- Turns a robot's arm. Two work side by side on one splined tube, each with its own chain, and must share the pull.
- Chain: ANSI 25H, pitch 6.35 mm, rollers 3.3 mm, 3.2 mm between the inner plates, plates 5.8 mm high.
- Driven by a 16-tooth sprocket; ratio 3:1.
- Tube: six lobes, 34.9 mm over them.
- Two M5 screws, 25.4 mm each side of the axis, in line with two opposite lobes, clamp it to a spacer on its inner side.
- Chain pull at the motor's peak: 985 N, in both directions, with shocks at the arm's stops.
- On a moving arm; indoors; lightly oiled. Four a year.

Three times 16 teeth makes 48, with a pitch radius of 48.5 mm. Each sprocket then passes 985 x 0.0485 = 48 N m to the tube.

Two chains share a load only if both sprockets stand in phase. 48 teeth over six lobes gives eight to each, and a roller's seat lies in line with a lobe. So the sprocket fits in any of its six positions, or turned over for the tube's other end, and still matches its partner. Teeth and spline are milled in one set-up to keep that true.

The teeth are 2.8 mm thick, to run between plates 3.2 mm apart. That is thin for the spline, so inside 88 mm diameter the disc is 4.2 mm thick, half as much again. The chain's plates reach in to about 91 mm, which leaves 1.5 mm all round. 7075 plate withstands the shocks at teeth and lobes better than a soft alloy. Twelve 5.1 mm holes lie on two circles; two of them take the M5 screws.

The part in CadQuery (millimetres):

```python
"""Large sprocket."""

import math
import cadquery as cq

RIVET_HOLE = 5.1


def polar(r, angle, about=(0, 0)):
    return about[0] + r * math.cos(math.radians(angle)), about[1] + r * math.sin(math.radians(angle))


def heading(a, b):
    return math.degrees(math.atan2(b[1] - a[1], b[0] - a[0]))


def meeting(a, ra, b, rb, side):
    """The point ra from a and rb from b, left (1) or right (-1) of the line from a to b."""
    d = math.dist(a, b)
    return polar(ra, heading(a, b) + side * math.degrees(math.acos((ra * ra + d * d - rb * rb) / (2 * ra * d))), a)


def chain_radius(teeth):
    return CHAIN_PITCH / 2 / math.sin(math.pi / teeth)


CHAIN_PITCH = 6.35
SEAT_R, TOOTH_RISE, TOOTH_T = 1.72, 1.7, 2.8
BIG_N = 48
SPLINE_LOBES, LOBE_AT, LOBE_R, VALLEY_AT, VALLEY_R, SPLINE_PLAY = 6, 12.95, 4.5, 16.5, 2, 0.1  # MAXSpline size
BIG_T, BIG_STEP_D, BIG_HOLE_R = 4.2, 88, (25.4, 40)


def around(circles):
    """The outline of a taut band, led anticlockwise round circles (x, y, r); it passes inside those with r < 0."""
    runs = []
    for (x0, y0, r0), (x1, y1, r1) in zip(circles, [*circles[1:], circles[0]]):
        normal = heading((x0, y0), (x1, y1)) - math.degrees(math.acos((r0 - r1) / math.dist((x0, y0), (x1, y1))))
        runs.append((polar(r0, normal, (x0, y0)), polar(r1, normal, (x1, y1)), normal))
    outline = cq.Workplane("XY").moveTo(*runs[-1][1])
    for (x, y, r), (_, _, before), (leave, end, after) in zip(circles, [runs[-1], *runs], runs):
        turn = (after - before) % 360 if r > 0 else -((before - after) % 360)
        outline = outline.threePointArc(polar(r, before + turn / 2, (x, y)), leave).lineTo(*end)
    return outline.close()


def toothed(count, tooth):
    """An outline of count teeth; tooth lists the points (radius, angle) of one pitch, as a run of three-point arcs."""
    points = [polar(r, a + 360 * k / count) for k in range(count) for r, a in tooth]
    points.append(points[0])
    outline = cq.Workplane("XY").moveTo(*points[0])
    for i in range(1, len(points), 2):
        outline = outline.threePointArc(points[i], points[i + 1])
    return outline.close()


def sprocket(teeth):
    """An ANSI 25 sprocket, with a roller's seat on the x axis."""
    r = chain_radius(teeth)
    neighbour, reach = polar(r, 360 / teeth), CHAIN_PITCH - SEAT_R
    start, end = heading(neighbour, (r, 0)), heading(neighbour, meeting((0, 0), r + TOOTH_RISE, neighbour, reach, -1))
    side = [(math.hypot(*p), heading((0, 0), p)) for p in (polar(reach, a, neighbour) for a in (start, (start + end) / 2, end))]
    return toothed(teeth, [*[(q, -a) for q, a in side[::-1]], (r - SEAT_R, 0), *side, (r + TOOTH_RISE, 180 / teeth)])


def spline(play=0):
    step = 360 / SPLINE_LOBES
    return around([c for k in range(SPLINE_LOBES) for c in ((*polar(LOBE_AT, k * step), LOBE_R + play), (*polar(VALLEY_AT, (k + 0.5) * step), play - VALLEY_R))])


BIG_HOLES = [polar(r, a) for r in BIG_HOLE_R for a in range(0, 360, 60)]

result = (
    sprocket(BIG_N).extrude(TOOTH_T)
    .union(cq.Workplane("XY").circle(BIG_STEP_D / 2).extrude(BIG_T))
    .cut(spline(SPLINE_PLAY).extrude(BIG_T))
    .cut(cq.Workplane("XY").pushPoints(BIG_HOLES).circle(RIVET_HOLE / 2).extrude(BIG_T))
)
```
